- Job: spread the light of an LED strip into an even bar on the front of a robot's base, seen from the front and the side.
- Datum: a 5 mm lead hole in a flat metal wall. X points outboard, Y up, Z out of the wall.
- Wall: two M3 threads at X = 0, Y = ±20 mm. Its outboard edge, rounded to 2 mm, runs from X = 11.7 at Y = −37 to X = 9.8 at Y = 34, then slants in to X = 6.5 at Y = 37.
- LED strip: eight LEDs, 2.5 × 66 mm and 1.4 mm thick, glued to the wall and centred at X = 9, Y = 0, so that it lies partly over the rounded edge.
- Its flat tail, 0.3 mm thick, runs from the strip to the hole, where a 4.9 mm boot stands equally high.
- Front cover: a notch, open outboard, starts at X = 5.3 and spans Y = ±37.2. Inboard of it the cover hides the wall.
- Load: knocks and cleaning only. Indoors.
- Quantity: 3,000 a year.

The lamp needs a visible bar in the notch and a hidden way to hold it. One moulding in pale polycarbonate does both, since it passes light and takes knocks.

The bar is 7 × 74 mm, which leaves 0.2 mm to the notch at each end, and stands 12 mm off the wall. A channel 9.5 mm deep covers the strip. The LEDs are about 8 mm apart and the roof is 8 mm above them, so from the front their spots run together. From the side they don't: the channel's side is only 1.3 mm from the LEDs' middles, and even 4 mm above them it gets twice as much direct light beside an LED as between two. So an opaque black polyester film, 0.06 mm thick with acrylic adhesive, covers the bar's outboard side and wraps its two corners up to 8 mm off the wall; in the 4 mm left lit, the direct light varies along the bar by about a fifth at most between the end LEDs, and beyond them it fades to about a quarter. The roof is 2.5 mm thick and the sides about 2 mm. The channel narrows from 2.7 to 2.2 mm so that it leaves the core. Near the top the wall ends 0.6 mm short of the channel's outer side, so the strip has hardly any flat under it there and the channel is open behind. So a bead of black neutral-cure silicone along the wall's rounded edge beds the strip and closes the channel over its whole length. It is laid before the strip, and the moulding is screwed down while it is wet, so that it reaches at least 1 mm under the bar's outboard side. It must be an alkoxy type, since oxime types can crack polycarbonate. The program below draws the moulding alone, without the film and the bead.

A foot of 11 × 50 × 2 mm reaches under the cover, with two 3.3 mm holes for the M3 screws. A recess 0.4 mm deep and 6 mm wide in its underside clears the tail and the boot, so the foot lies flat.

CAD program (CadQuery, mm):

```python
"""Status light."""

import cadquery as cq

BOSS_CLEAR = 3.3
LIGHT_Z, LIGHT_Y, LIGHT_SCREWS, LAMP_Z = (12, 86), (69.5, 76.5), (64, (29, 69)), 49
LAMP_TAIL = 0.3


def pad_face(length, width, r):
    return cq.Sketch().rect(length, width).vertices().fillet(r)


def lofted(x, pads):
    """A straight-sided loft through pads, each given with its height, centred on x."""
    faces = [pad.moved(cq.Location((x, 0, z))) for z, pad in pads]
    return cq.Workplane("XY").placeSketch(*faces).loft(ruled=True)


def make_status_light():
    """About the lamp's lead: X outward, Y along the strip. A black film covers the bar's outer side up to z = 8, and a bead of black silicone closes the channel's back."""
    x0, x1 = (y - LIGHT_SCREWS[0] for y in LIGHT_Y)
    length = LIGHT_Z[1] - LIGHT_Z[0]
    lens = lofted((x0 + x1) / 2, [(z, pad_face(x1 - x0 - 2 * inset, length - 2 * inset, 2.6 - inset)) for z, inset in ((0, 0), (9, 0.3), (11, 1), (12, 2.2))])
    flange = lofted(1.5, [(z, pad_face(11 - z / 10, 50 - z / 10, 2)) for z in (0, 2)])
    holes = (
        cq.Workplane("XY", origin=(0, 0, -1))
        .pushPoints([(0, z - LAMP_Z) for z in LIGHT_SCREWS[1]])
        .circle(BOSS_CLEAR / 2)
        .extrude(5)
    )
    room = lofted((x0 + x1) / 2, [(z, pad_face(w, length - 7 + w, w / 2 - 0.2)) for z, w in ((-1, 2.8), (9.5, 2.2))])
    tail = lofted(3, [(z, pad_face(12 - z / 5, 6 - z / 5, 1)) for z in (-1, LAMP_TAIL + 0.1)])
    return lens.union(flange).cut(room).cut(tail).cut(holes)


result = make_status_light()
```
